A pool robot sucks dirt up into a basket through a slot. We need the flap that lets it in and keeps it there once the pump stops. There are two in each robot, so 60,000 a year.

Datum: centre of the slot, on the flat rim that the flap closes against, in mm. The slot is 134 long and 14 wide. A fixed 2.5 rod runs parallel to its length, 10.7 to one side of the centre and 3.5 above the rim. The basket's wall stands 3.6 behind the rod's axis. Two cheeks, 136.6 apart, stand at the slot's ends.

About 125 litres a minute must push it open. It has to fall shut without a spring, under water, with sand about. It must never swing so far that it stays open.

It has to sink shut by itself, so the material must be heavier than water and slide on a wet steel rod. Acetal does both, at 1.4 times the density of water. PP would float open.

The plate is 136 x 19 x 2 mm. It overlaps the slot by 1 mm at the ends, 2 mm on the rod's side and 3 mm on the far side, and three low ribs stiffen it. A lug at each end has a 2.8 mm hole, 0.3 mm over the rod, so that fine sand doesn't jam it. The cheeks hold the flap sideways with about 0.3 mm a side.

Each lug has a horn that lands on the wall behind at 70 degrees. That is short of upright, so on a level robot the flap's own weight closes it. It is injection moulded, with a slide for each rod hole.

The part in build123d (millimetres):

```python
"""Inlet flap.

The brief's datum, the centre of the slot on its rim, lies at (0, 73, 36) here. x runs along the slot, z is up, and the rod is on the -y side.
"""

import math
from build123d import *

GAP = 0.3  # play between mouldings
DRAFT = 1  # degrees
INLET_Y0 = 66
INLET_Y1 = 80
BASKET_Z0 = 24
FLAP_SEAT = BASKET_Z0 + 12  # on a throat, above the dirt that settles
FLAP_X, FLAP_Y, FLAP_Z = 68, 62.3, FLAP_SEAT + 3.5
ROD_D = 2.5
WAYS = {"x": lambda u, v, w: Vector(w, u, v), "y": lambda u, v, w: Vector(u, w, v), "z": lambda u, v, w: Vector(u, v, w)}
Z = Vector(0, 0, 1)


def lean(length, draft=DRAFT):
    return abs(length) * math.tan(math.radians(draft))


def rect(u0, u1, v0, v1, r=0):
    return [(u0, v0, r), (u1, v0, r), (u1, v1, r), (u0, v1, r)]


def set_in(corners, inset):
    """The corners of an outline moved inward, each as (point, radius, way in, way out, turn)."""
    points = [Vector(c[0], c[1]) for c in corners]
    sense = math.copysign(1, sum(a.cross(b).Z for a, b in zip(points, points[1:] + points[:1])))
    out = []
    for k, corner in enumerate(corners):
        into, away = (points[k] - points[k - 1]).normalized(), (points[(k + 1) % len(points)] - points[k]).normalized()
        turn = math.atan2(into.cross(away).Z, into.dot(away))
        radius = max(corner[2] - inset * math.copysign(1, turn * sense), 0.3) if len(corner) > 2 and corner[2] else 0
        out.append((points[k] + Z.cross(into + away) * (sense * inset / (1 + into.dot(away))), radius, into, away, turn))
    return out


def outline(axis, corners, level, inset=0):
    """A closed wire of lines and arcs, square to the axis."""
    def place(p):
        return WAYS[axis](p.X, p.Y, level)

    runs = []
    for point, radius, into, away, turn in set_in(corners, inset):
        leg = radius * math.tan(abs(turn) / 2)
        crest = point + (away - into).normalized() * (radius / math.cos(turn / 2) - radius) if radius else None
        runs.append((place(point - into * leg), place(crest) if radius else None, place(point + away * leg)))
    edges = []
    for (start, crest, end), after in zip(runs, runs[1:] + runs[:1]):
        if crest is not None:
            edges.append(Edge.make_three_point_arc(start, crest, end))
        edges.append(Edge.make_line(end, after[0]))
    return Wire(edges)


def prism(axis, corners, start, end, draft=0, inset=0, edge=0):
    """An outline extruded along the axis; it narrows by the draft toward its end, whose edge may be rounded."""
    first = outline(axis, corners, start, inset)
    if draft:
        solid = Solid.make_loft([first, outline(axis, corners, end, inset + lean(end - start, draft))], ruled=True)
    else:
        solid = Solid.extrude(Face(first), WAYS[axis](0, 0, end - start))
    if edge:
        solid = solid.fillet(edge, solid.faces().sort_by(Axis((0, 0, 0), WAYS[axis](0, 0, end - start)))[-1].edges())
    return solid


def peg(axis, at, d, start, end, draft=0):
    """A round boss or hole along the axis, d across at its start."""
    plane, length = Plane(WAYS[axis](*at, start), z_dir=WAYS[axis](0, 0, end - start)), abs(end - start)
    return Solid.make_cone(d / 2, d / 2 - lean(length, draft), length, plane) if draft else Solid.make_cylinder(d / 2, length, plane)


def across(*solids):
    return [*solids, *(s.mirror(Plane.YZ) for s in solids)]


def cut(*solids):
    add(list(solids), mode=Mode.SUBTRACT)


def join(*solids):
    add(list(solids))


def rod_hole(d):
    return peg("x", (FLAP_Y, FLAP_Z), d, FLAP_X - 5, 190)


floor = FLAP_SEAT
lug = [(FLAP_Y - 3, floor + 0.5, 2.8), (FLAP_Y + 9, floor + 0.5), (FLAP_Y + 9, floor + 2),
       (FLAP_Y + 2.6, FLAP_Z + 4.8), (FLAP_Y - 2.9, FLAP_Z + 2.2, 2.6)]
with BuildPart() as flap:
    add(prism("z", rect(-FLAP_X, FLAP_X, FLAP_Y + 1.7, INLET_Y1 + 3, 0.8), floor, floor + 2))
    join(*across(prism("x", lug, FLAP_X - 4, FLAP_X) & prism("z", rect(FLAP_X - 3.5, FLAP_X, 50, 80), floor, floor + 10, DRAFT)))
    join(*(prism("z", rect(x - 0.7, x + 0.7, INLET_Y0, INLET_Y1 + 1), floor + 1, floor + 3.5, DRAFT) for x in (-32, 0, 32)))
    cut(*across(rod_hole(ROD_D + GAP)))

result = flap.part
```
